- Fixed body of an exoskeleton joint motor; ties frame, gear, stator and output bearing together. 1,000 a year.
- Heights run back from the front of the wearer's frame plate, 4 mm thick. Its 46.5 mm opening has eight round-ended ears, 7.5 mm wide, for M3 screws on a 48 mm circle, first at 22.5°.
- Output bearing: 37 mm outside, from 3 to 7. A 33.6 mm flange turns ahead of it.
- Steel ring gear: 44.03 mm outside, from 7.1 to 17.5; eight M2.5 threads on a 40.5 mm circle from 0°; 2 mm pin, 2 mm proud, at 11.25°.
- Stator stack: 52.1 mm bore, from 7.7, 9.8 to 10 high; half-round 2.9 mm key centred at radius 26.7, 2.5°. It must not slide off.
- Wires begin at radius 27.3. The rotor's spokes sweep across behind the housing, from height 20.
- Loads: 20.3 N m from the gear, 1,300 N radially and 225 N forward on the bearing. -20 to 65 °C.

Everything here must share one axis, so I make one piece: 6061-T6 bar, turned, then milled and drilled. Eight lobes, 4 mm high, fill the plate's opening between its ears, and the ring gear's screws go through them. Their heads sink 1.8 mm into the 3 mm lip that holds the bearing, leaving 1.2 mm. Beside the bearing seat the screw holes leave only 0.4 mm, so that seat is turned after drilling.

The plate seats on a 54 mm flange. Behind it a barrel, 52 mm outside and 44 mm inside, carries the stack outside and the ring gear inside. Its 4 mm wall has room for one row of holes: each takes the frame's M3 from the front, 5.5 mm deep, and an M2.5 from behind, whose wafer head, 4.8 mm wide and 1 mm high, keeps the stack on and stays 1.3 mm clear of the rotor; a common cap head, 2.5 mm high, would strike it. The M3 threads leave 0.5 mm on either side. The barrel is 10 mm long, so the tallest stack still fits under those heads. A half-round groove takes the key.

The part in CadQuery (millimetres):

```python
"""Housing."""

import math
import cadquery as cq

BIG_D = 37
BIG_W = 4
DOWEL_D = 2
DOWEL_HOLE = 2.5
DOWEL_PLAY = 0.05
BIG_SHIM_T = 0.1
M25 = 2.5
M25_CLEAR = 2.7
M25_SINK_D = 4.8
M25_SINK = 1.8
M3 = 3
EDGE, LEAD_IN, TAPER = 0.2, 0.3, 3  # beside thin walls a lead-in is TAPER times as long as it is wide
BEARING_PRESS = 0.01
SHEETS = 28
SHEET_T = 0.35
STACK = SHEETS * SHEET_T
STACK_ROOM = 0.2  # the stack is built to its height within this, under a press, with a sheet more or less
BARREL_D = 52
KEY_D = 3
KEY_R = 26.7
FLANGE_D, LOBE_D, LOBE_H, FLANGE_T = 54, 46.5, 4, 3.7
LOBES, NOTCH_D, LOBE_FILLET = 8, 8, 2.5
LIP_BORE, LIP_T = 34, 3
MOUNT_CIRCLE = 48
MOUNT_DEPTH = 5.5
RING_SCREW_CIRCLE = 40.5
STATOR_SEAT = LOBE_H + FLANGE_T
HOUSING_H = STATOR_SEAT + STACK + STACK_ROOM
RING_SEAT = LIP_T + BIG_W + BIG_SHIM_T
RING_D = 44
MOUNT_ANGLE = 180 / LOBES
DOWEL_ANGLE = MOUNT_ANGLE / 2
STATOR_ANGLE = 2.5  # first tooth and key


def turned(points):
    """A turned piece from its (radius, height) profile."""
    return cq.Workplane("XZ").polyline(points).close().revolve(360, (0, 0, 0), (0, 1, 0))


def holes(circle, count, first, d, z0, z1):
    return (
        cq.Workplane("XY", origin=(0, 0, z0))
        .polarArray(circle / 2, first, 360, count)
        .circle(d / 2)
        .extrude(z1 - z0)
    )


def cones(circle, count, first, d, z, way, angle=90):
    """Countersinks, or a drill's points: d across at z, narrowing upward (way 1) or downward (-1)."""
    high = d / 2 / math.tan(math.radians(angle / 2))
    cone = cq.Solid.makeCone(d / 2, 0, high, cq.Vector(0, 0, 0), cq.Vector(0, 0, way))
    return (
        cq.Workplane("XY", origin=(0, 0, z))
        .polarArray(circle / 2, first, 360, count)
        .eachpoint(lambda loc: cone.moved(loc), True)
    )


# Drawn with a notch on +x, then turned to bring a lobe there
lobe_section = (
    cq.Sketch()
    .circle(LOBE_D / 2)
    .parray(MOUNT_CIRCLE / 2, 0, 360, LOBES)
    .circle(NOTCH_D / 2, mode="s")
    .reset()
    .vertices()
    .fillet(LOBE_FILLET)
)

lobes = (
    cq.Workplane("XY")
    .placeSketch(lobe_section)
    .extrude(LOBE_H)
    .rotate((0, 0, 0), (0, 0, 1), MOUNT_ANGLE)
    .faces("<Z")
    .edges()
    .chamfer(EDGE)
)

barrel = turned([
    (0, LOBE_H),
    (FLANGE_D / 2 - LEAD_IN, LOBE_H),
    (FLANGE_D / 2, LOBE_H + LEAD_IN),
    (FLANGE_D / 2, STATOR_SEAT),
    (BARREL_D / 2, STATOR_SEAT),
    (BARREL_D / 2, HOUSING_H - LEAD_IN),
    (BARREL_D / 2 - LEAD_IN, HOUSING_H),
    (0, HOUSING_H),
])

bearing_r = (BIG_D - BEARING_PRESS) / 2  # front bearing
bores = turned([
    (0, 0),
    (LIP_BORE / 2 + EDGE, 0),
    (LIP_BORE / 2, EDGE),
    (LIP_BORE / 2, LIP_T),
    (bearing_r, LIP_T),
    (bearing_r, RING_SEAT - LEAD_IN),
    (bearing_r + LEAD_IN / TAPER, RING_SEAT),
    (RING_D / 2, RING_SEAT),
    (RING_D / 2, HOUSING_H - LEAD_IN),
    (RING_D / 2 + LEAD_IN, HOUSING_H),
    (0, HOUSING_H),
])

housing = (
    lobes.union(barrel)
    .cut(bores)
    .cut(holes(RING_SCREW_CIRCLE, LOBES, 0, M25_CLEAR, 0, RING_SEAT))
    .cut(holes(RING_SCREW_CIRCLE, LOBES, 0, M25_SINK_D, 0, M25_SINK))
    .cut(holes(RING_SCREW_CIRCLE, 1, DOWEL_ANGLE, DOWEL_D + DOWEL_PLAY, RING_SEAT - DOWEL_HOLE, RING_SEAT))
    .cut(cones(RING_SCREW_CIRCLE, 1, DOWEL_ANGLE, DOWEL_D + DOWEL_PLAY, RING_SEAT - DOWEL_HOLE, -1, 140))
    # One hole takes the host's M3 from the front and a stator screw from the back
    .cut(holes(MOUNT_CIRCLE, LOBES, MOUNT_ANGLE, M25, LOBE_H, HOUSING_H))
    .cut(holes(MOUNT_CIRCLE, LOBES, MOUNT_ANGLE, M3, LOBE_H, LOBE_H + MOUNT_DEPTH))
    .cut(cones(MOUNT_CIRCLE, LOBES, MOUNT_ANGLE, M3 + 2 * EDGE, LOBE_H, 1))
    .cut(cones(MOUNT_CIRCLE, LOBES, MOUNT_ANGLE, M25 + 2 * EDGE, HOUSING_H, -1))
    .cut(holes(2 * KEY_R, 1, STATOR_ANGLE, KEY_D, STATOR_SEAT, HOUSING_H))
)

result = housing
```
